A link pulls a log grab's jaw shut through a short pin on each side. This piece holds that pin in the jaw. Distances are from the jaw's middle plane, along the pin.

- Pin: 40 mm, fixed in this piece by an 8 x 60 mm spring pin across it.
- The link pulls across the pin with up to 50 kN, centred at 62 mm.
- A 12 mm lug, from 80 to 92 mm, and the jaw's side plate, from 117 to 132 mm, are welded round this piece. Both have eyes 90 mm across.
- Room along the axis: from the link's face at 72 mm to the housing's wall at 140 mm. A thin shim runs against the inner end.
- Both sides of the jaw must line up after welding.
- 300 a year; greasy, muddy surroundings.

The link pulls outside the two supports, so the inner one takes more than the pull itself: 50 x 62.5 / 38.5 = 81 kN at the lug. A plain sleeve through both plates turns that overhung load into two forces, each in the plane of a plate.

It is turned from S355 tube, which welds well to the jaw. The outside is 60 mm, as long as the spring pin, so that pin is held over its full length and doesn't stick out. That leaves a 10 mm wall.

The sleeve runs from 75 to 132 mm, 57 mm long. Its inner end stands 5 mm proud of the lug as a land for the weld; the outer end is flush with the side plate, clear of the housing.

Welding pulls the bores out of line, so the 40 mm bore and the 8 mm cross hole at mid-length are finished afterwards, in line with the partner's.

The part in FreeCAD (millimetres):

```python
"""Crank sleeve. z runs outward along the pin from the inner end, which lies 75 mm from the jaw's middle plane."""

import FreeCAD as App
import Part
from FreeCAD import Vector

LEAD_IN = 1
LOCK_D = 8
PIN_D = 40
AIR = 3
HUB_D = 60
OUTER_Y = 132
GUIDE_T = 20
GUIDE_Y = 52


def make_ring(outside, bore, length, edge=0):
    ring = Part.makeCylinder(outside / 2, length).cut(Part.makeCylinder(bore / 2, length))
    if edge:
        ring = ring.makeChamfer(edge, [e for e in ring.Edges if isinstance(e.Curve, Part.Circle)])
    return ring


SLEEVE_Y = GUIDE_Y + GUIDE_T + AIR
SLEEVE_L = OUTER_Y - SLEEVE_Y

sleeve = make_ring(HUB_D, PIN_D, SLEEVE_L, LEAD_IN)
lock_hole = Part.makeCylinder(LOCK_D / 2, 2 * HUB_D, Vector(-HUB_D, 0, SLEEVE_L / 2), Vector(1, 0, 0))
sleeve = sleeve.cut(lock_hole)

result = sleeve
Part.show(result)
```
